Between the adjusting nut of a pair of dividers and the post that it pushes, we need a loose spacer on the screw. 20,000 a year.

All heights are from the screw's axis; the screw is 3.5 mm across.

- Post: an upright cylinder 6 mm across, whose side the spacer presses on. It is straight from 3.0 mm below the axis, where its wider foot, 7 mm across, begins, to 2.5 mm above. The screw passes through it in a 3.7 mm hole. It swivels as the legs move.
- Leg: its flat face is 3.8 mm below the axis and runs under the spacer.
- Nut: it turns against the spacer with a 90° conical nose, 5.7 mm across at the shoulder and 4.1 mm at the tip, 0.8 mm long. Its shoulder must not rub.

Keep that shoulder at least 5 mm from the post, so that the nut's 11 mm rim and the user's fingers clear the leg. The push is about 8 N, or 430 N if forced. Lightly oiled.

The two ends have different neighbours, so the spacer is a cone. The small end is 5 mm across: it reaches 2.5 mm above and below the axis, so it bears on the straight part of the post and clears the foot by 0.4 mm. The large end is 6.6 mm across and clears the leg's face by 0.5 mm.

A 90° cup in the large end, 5.5 mm at its mouth, takes the nut's nose. The cones meet 0.1 mm before the shoulder does, so the nut centres itself and only the cones rub.

The length of 5.5 mm gives the distance asked for. The bore is 3.7 mm, which slides freely on the screw and leaves a 0.65 mm wall at the small end.

It is turned from free-cutting 11SMnPb30 bar, complete in one chucking, and blackened. A 0.7 mm straight band at the cup end keeps that rim from becoming a sharp edge.

CAD program (CadQuery, mm):

```python
"""Thrust washer, the spacer on the screw: z runs along the screw's axis, from 0 at the post towards the nut."""

import cadquery as cq

CLEAR_D = 3.7  # bore, free on the 3.5 mm screw
WASHER_SMALL, WASHER_D, WASHER_LENGTH, WASHER_BAND = 5, 6.6, 5.5, 0.7
CUP_D = 5.5

washer = (
    cq.Workplane("XZ")
    .polyline([
        (0, 0),
        (WASHER_SMALL / 2, 0),
        (WASHER_D / 2, WASHER_LENGTH - WASHER_BAND),
        (WASHER_D / 2, WASHER_LENGTH),
        (0, WASHER_LENGTH),
    ])
    .close()
    .revolve(360, (0, 0, 0), (0, 1, 0))
    .faces(">Z")
    .workplane()
    .cskHole(CLEAR_D, CUP_D, 90)
)

result = washer
```
